Each leg of a tripod robot swings about two crossed axes, and this piece joins them. Take the crossing point as datum. Along y it turns in a fixed frame, in two taper roller bearings of 40 mm bore that are clamped between 127 and 201.5 mm by a 9 mm wide nut; an oil seal for a 50 mm shaft runs at 115 to 122 mm. Along x the leg's collar, 102 mm wide, hangs on two pins. Their bearings, 42 mm outside, rest against shoulders 57 mm from the datum, with 28 mm seals inboard. The leg is 65 mm square and tilts 49.5° each way. It pushes or pulls with up to 12 kN. Three per robot make 180 a year.

The stub sets the material. The 12 kN act 127 mm in front of the first bearing, so a 40 mm shaft sees 12,000 × 127 / 6283 = 240 MPa. I use 42CrMo4 and keep fork and stub in one piece, which leaves no joint at the most loaded section. A 1 mm fillet and the 50 mm seal land lead into it, and an M40 × 1.5 thread at the end takes the nut that preloads the bearings.

The cheeks are 26 mm thick and 104 mm apart, 1 mm clear of the collar on each side. The fork is 60 mm high. At 49.5° the leg's edge reaches 30 × tan 49.5° + 32.5 / cos 49.5° = 85 mm toward the stub at that height, so the throat lies at 87. The blank is flame-cut from plate and the outline milled; then both pin seats are bored and the stub is turned.

The model, in CadQuery:

```python
"""Leg fork. In one piece with its stub, whose locknut preloads the bearings. At the peak of 12 kN the stub sees 240 MPa, and the front bearing half its static rating."""

import cadquery as cq

LEAD_IN = 0.5                   # chamfer on seats and spigots
SHIM_T = 0.5                    # shim rings, picked at assembly to set a preload
STUB_BEARING = (40, 68, 19)
PIN_BEARING = (20, 42, 15)
STUB_SEAL, PIN_SEAL = (50, 62, 7), (20, 28, 4)
FORK_REACH = 125                # from a leg's pivot to the frame
FORK_IN, CHEEK_T, FORK_H, FORK_TIP, FORK_THROAT, FORK_BASE = 52, 26, 60, 30, 87, 114
CAP_SPIGOT = 2
STUB_SPACER = 36
STUB_FILLET = 1
STUB_SEAT = CAP_SPIGOT + 2 * STUB_BEARING[2] + STUB_SPACER + SHIM_T
STUB_END = STUB_SEAT + 10
PIN_SHOULDER = 6
PIN_HOLE = 34


def pin_bearing_seat(out, thickness):
    """Takes a pivot pin's seal, bearing and head from outside; the bearing lies against a shoulder."""
    seat = thickness - PIN_SHOULDER + 1
    cup = (PIN_BEARING[1] - 0.025) / 2      # a pin bearing's cup is pressed in tighter than N7
    return (
        cq.Workplane("XY")
        .polyline([
            (out, 0),
            (out, cup + LEAD_IN),
            (out - LEAD_IN, cup),
            (out - seat, cup),
            (out - seat, PIN_HOLE / 2),
            (out - seat - 1, PIN_HOLE / 2),
            (out - seat - 1, PIN_SEAL[1] / 2),
            (out - thickness - 3, PIN_SEAL[1] / 2),
            (out - thickness - 3, 0),
        ])
        .close()
        .revolve(360, (0, 0), (1, 0))
    )


out, root, seat_end = FORK_IN + CHEEK_T, FORK_REACH + CAP_SPIGOT, FORK_REACH + STUB_SEAT
r, collar, end = STUB_BEARING[0] / 2, STUB_SEAL[0] / 2, FORK_REACH + STUB_END
seat_r = r + 0.015

slot = (
    cq.Workplane("XY", origin=(0, -FORK_TIP, 0))
    .box(2 * FORK_IN, FORK_TIP + FORK_THROAT, FORK_H, centered=(True, False, True))
    .edges("|Z and >Y").fillet(12)
)
fork = (
    cq.Workplane("XY", origin=(0, -FORK_TIP, 0))
    .box(2 * out, FORK_TIP + FORK_BASE, FORK_H, centered=(True, False, True))
    .edges("|Z and >Y").fillet(30)
    .cut(slot)
    .edges("|Z and <Y").fillet(3)
)

stub = (
    cq.Workplane("XY")
    .moveTo(0, FORK_BASE)
    .lineTo(collar, FORK_BASE)
    .lineTo(collar, root - 1)
    .lineTo(collar - 1, root)
    .lineTo(seat_r + STUB_FILLET, root)
    .tangentArcPoint((seat_r, root + STUB_FILLET), relative=False)
    .lineTo(seat_r, seat_end - 2)
    .lineTo(r, seat_end - 1.5)
    .lineTo(r, end - 1)
    .lineTo(r - 1, end)
    .lineTo(0, end)
    .close()
    .revolve(360, (0, 0), (0, 1))
)

pin_seat = pin_bearing_seat(out, CHEEK_T)

result = fork.union(stub).cut(pin_seat).cut(pin_seat.mirror("YZ"))
```
